- Holds a worm wheel at its distance from a ball bearing on the output shaft, and passes thrust between them.
- Datum: the wheel's hub face. The hub is 22 across; the bearing's inner ring starts 1.9 mm away.
- Inner ring: bore 12, about 18.4 outside. The outer ring, which stands still, begins just beyond and must not be touched.
- Shaft: 12.032 across at the hub face, falling to 12.008 within 1 mm.
- Thrust: up to 420 N, turning with the shaft at 200 rpm, in grease.
- End play of the whole set is adjusted elsewhere, with a shim.
- 10,000 a year.

This is a plain ring, 1.9 long, 16 outside and 12.2 in the bore. The outside stays 1.2 mm in radius inside the edge of the inner ring, so it cannot rub on the outer one. The bore clears even the thickest part of the shaft and needs no fit.

Stress does not settle anything: 420 N on 84 mm² is 5 MPa. Free-cutting steel is therefore enough, turned from bar and parted off.

What matters is that the two faces are parallel, because a wedge would tilt the bearing ring. They are ground to length. Small errors of length vanish in the choice of shim. The edges are broken by only 0.1 mm, which keeps most of the narrow face in contact.

The model, in build123d:

```python
"""Wheel spacer."""

from math import hypot
from build123d import *

WHEEL_W = 13
OUT_BEARING_X = 9
COLLAR_R, SPACER_BORE_R = 8, 6.1
SHIM, END_PLAY = (22, 32, 0.5), 0.1  # behind the outer ring in the cover, picked at closing to leave this end play
SPACER_L = OUT_BEARING_X - WHEEL_W / 2 - SHIM[2] - END_PLAY


def outline(points, plane=Plane.XY):
    """A face through corners (u, v) or (u, v, radius)."""
    if sum(a[0] * b[1] - a[1] * b[0] for a, b in zip(points, points[1:] + points[:1])) < 0:
        points = points[::-1]
    with BuildSketch(plane) as face:
        Polygon(*[p[:2] for p in points], align=None)
        for radius in sorted({p[2] for p in points if len(p) > 2}):
            corners = face.vertices()
            fillet([min(corners, key=lambda v: hypot(v.X - p[0], v.Y - p[1])) for p in points if p[2:] == (radius,)], radius)
    return face.sketch


def half_section(points, axis=Axis.Z):
    """Corners (radius, place along the axis) of a round piece, as the face to revolve."""
    radial = Vector(1, 0, 0) if abs(axis.direction.Z) > 0.5 else Vector(0, 0, -1)
    return outline(points, Plane(axis.position, x_dir=radial, z_dir=radial.cross(axis.direction)))


def ring_section(bore_r, r, length, edge):
    """A plain ring from z = 0 with its four edges broken."""
    return [(bore_r + edge, 0), (r - edge, 0), (r, edge), (r, length - edge), (r - edge, length), (bore_r + edge, length), (bore_r, length - edge), (bore_r, edge)]


with BuildPart() as spacer:
    revolve(half_section(ring_section(SPACER_BORE_R, COLLAR_R, SPACER_L, 0.1)), Axis.Z)

result = spacer.part
```
